- Carries a pneumatic wheel on a driven shaft of 25.35 mm diameter and turns with it. The vehicle is a tracked carrier, used outdoors.
- Datum: the tyre's middle plane.
- The wheel's rim has a 3 mm web on that plane, with a 40.3 mm centre hole and four 8.5 mm holes on a 70 mm circle. Beside the web the rim is open to 92 mm diameter, and farther out to 99. The tyre's valve stands in this opening on the long side, midway between two bolt holes: 17 to 39 mm from the datum, and inward to 38 mm from the axis.
- On the shaft it touches the next hub at 9 mm on one side, and a spacer or an end cap at 49 mm on the other.
- The shaft has a round-ended 1/4 inch key, 40 mm long, from the datum to 40 mm on the long side. It stands 2.8 mm above the shaft.
- Allow for the shaft's full peak torque, 86 N m, both ways.
- Four a year.

The neighbours on the shaft give the length, 9 + 49 = 58 mm. The body is 40 mm in diameter, so its short nose centres the rim's 40.3 mm hole and the bolts needn't locate it.

A flange bears on the web, starting 1.5 mm from the datum. It is 4 mm thick and 86 mm in diameter. That covers M8 nuts on the 70 mm circle and still goes into the 92 mm opening. To pass the valve, the hub goes in 5.5 mm off centre, away from it. It is centred 11 mm short of its seat, where the flange is past the valve and the nose is still 0.5 mm clear of the web. It has four 8.5 mm holes to match.

The bore is 25.4 mm, with a 6.35 mm keyway broached right through. The keyway's top is 15.6 mm from the axis, just clear of the key, and 4.4 mm of wall remains over it. At 86 N m the key pushes with 6.8 kN on about 94 mm², or 72 MPa, which S235 bears.

All round surfaces are turned, then the keyway is broached and the holes drilled. The ends have 0.8 mm chamfers, so the hub slides on easily.

CAD program (CadQuery, mm):

```python
"""Drive hub."""

import cadquery as cq

RIM_T = 1.5
RIM_PCD = 70
RIM_HOLE = 8.5
HUB_D = 40
FLANGE_D = 86
FLANGE_T = 4
HUB_SHORT, HUB_LONG = 9, 49                        # from the tyre's middle plane to the hub's ends
SHAFT_BORE = 25.4
CHAMFER = 0.8
KEY = 6.35
KEYWAY_TOP = 15.6


def flanged_hub(bore, short, long, face=RIM_T):
    """Its nose centres the rim, which is bolted against the flange's face."""
    hub = (
        cq.Workplane("XY")
        .workplane(offset=-short)
        .circle(HUB_D / 2)
        .circle(bore / 2)
        .extrude(short + long)
        .edges("%CIRCLE")
        .chamfer(CHAMFER)
    )
    flange = (
        cq.Workplane("XY")
        .workplane(offset=face)
        .circle(FLANGE_D / 2)
        .circle(HUB_D / 2)
        .polarArray(RIM_PCD / 2, 0, 360, 4)
        .circle(RIM_HOLE / 2)
        .extrude(FLANGE_T)
    )
    return hub.union(flange)


short = HUB_SHORT
long = HUB_LONG
face = RIM_T

keyway = cq.Workplane("XY").box(KEYWAY_TOP, KEY, 4 * long, centered=(False, True, True))

result = flanged_hub(SHAFT_BORE, short, long, face).cut(keyway)
```
